Design the piece that keeps a 570 g battery down in its tray when the robot is knocked or turned over. It also carries a small circuit board.

Datum: the centre of the battery's flat top, x to the robot's left, y to the back. Two upright M3 rods stand at y = ±35 and reach 12 mm above the top; the piece is locked on them level with it. On the rear rod the 2 mm thick eye of a fuse holder is clamped between the piece and the nut below. A mast stands at y = -53, with wires and ties reaching 11 mm from its axis, and the piece must lift straight up past them.

The board fixes with M2 screws at x = -6 and 8, y = -20 and 26. Nothing may stand out underneath, since the piece lies on the battery. It sits close to the battery's live tabs, so it must not conduct. One per year.

It must insulate, stay flat and cost little: 1.6 mm phenolic laminate, laser-cut.

At 24 mm wide it takes all four board screws and still leaves 4 mm from the outermost hole's centre to the edge. The board's holes are countersunk from below, so the heads lie flush over the battery.

Turned over, the battery pushes with 5.6 N. Taken at mid-span between the rods that is 5.6 x 70 / 4 = 98 N mm. Even across a pair of countersinks, where about 15 mm of width is left, the stress is 98 / 6.4 = 15 MPa, so a knock has margin.

The strip is 92 mm long, with 3.4 mm holes for the rods. Its front end would foul the ties on the mast, so a 12 mm radius centred on the mast is cut out of it. That passes the 11 mm bundle and leaves 4.3 mm of laminate before the rod's hole.

The model, in OpenSCAD:

```openscad
/*
Clamp strip. It keeps the battery in its tray and carries the serial board, whose screws are flush underneath.
Each end is locked between two nuts. The lower ones hold it level with the battery's top, the rear one through the fuse holder's eye,
so that tightening doesn't bend it.
*/

$fn = 96;

LAMINATE_T = 1.6;
M2_HOLE = 2.2;
M3_HOLE = 3.4;
M2_SINK = 4.5;
BATTERY_Y = 53;
STRIP_W = 24;
STRIP_L = 92;
ROD_PITCH = 70;
STRIP_NOTCH = 24;  // round the mast: it passes the ties when the strip is lifted
SERIAL_AT = [7.5, 56];
SERIAL_HOLES = [for (x = [-13.5, 0.5], y = [-23, 23]) [x, y]];
SERIAL_BOLTS = [for (p = SERIAL_HOLES) SERIAL_AT + p];
eps = 0.01;

module outline() {
    difference() {
        square([STRIP_W, STRIP_L], center = true);
        translate([0, -BATTERY_Y])
            circle(d = STRIP_NOTCH);
        for (y = [-ROD_PITCH / 2, ROD_PITCH / 2])
            translate([0, y])
                circle(d = M3_HOLE);
    }
}

// 90 degree countersink, open at the underside
module sink_hole() {
    translate([0, 0, -eps]) {
        cylinder(d = M2_HOLE, h = LAMINATE_T + 2 * eps);
        cylinder(r1 = M2_SINK / 2 + eps, r2 = 0, h = M2_SINK / 2 + eps);
    }
}

module strip() {
    difference() {
        linear_extrude(LAMINATE_T)
            outline();
        for (p = SERIAL_BOLTS)
            translate([p[0], p[1] - BATTERY_Y, 0])
                sink_hole();
    }
}

strip();
```
